The dark glasses of a sextant lie close together in a stack, and the navigator has to find and swing one of them by touch. Each frame carries a small finger piece on its top edge.

1. Datum: the top edge of the brass frame, which is 2.5 mm thick.
2. A hole 1.2 mm in diameter and 2.5 mm deep is drilled into that edge, in the middle of its thickness and 2.3 mm from one end; on the next frame it is at the other end.
3. The next frames lie 0.5 mm away on either side and must swing past freely.
4. A finger may push it sideways with up to 15 N.
5. It must not catch skin or cloth.
6. Salt spray.
7. Four per instrument, 800 a year.

A round-topped button on a pin does this, turned complete from free-cutting brass bar.

The head is 2.5 mm in diameter, as wide as the frame is thick, so it keeps the full 0.5 mm to the frames on either side. It stands 2.25 mm high and ends in a half ball, with no edge to catch.

The pin is 1.15 mm in diameter and 2 mm long, soldered into its hole and short of the bottom. Under a sideways push the shoulder does the work: 15 N at the very top tips the head about its rim and pulls the pin with 15 × 2.25/1.25 = 27 N, or 26 MPa. The finish is clear varnish.

CAD program (FreeCAD, mm):

```python
"""Pip."""

import FreeCAD as App
import Part
from FreeCAD import Vector

GAP = 0.05
PIP_D = 2.5
PIP_PIN = 1.2
PIP_L = 2

pin = Part.makeCylinder((PIP_PIN - GAP) / 2, PIP_L, Vector(0, 0, -PIP_L))
head = Part.makeCylinder(PIP_D / 2, 1)
dome = Part.makeSphere(PIP_D / 2, Vector(0, 0, 1), Vector(0, 0, 1), 0, 90, 360)

pip = pin.multiFuse([head, dome]).removeSplitter()

result = pip
Part.show(result)
```
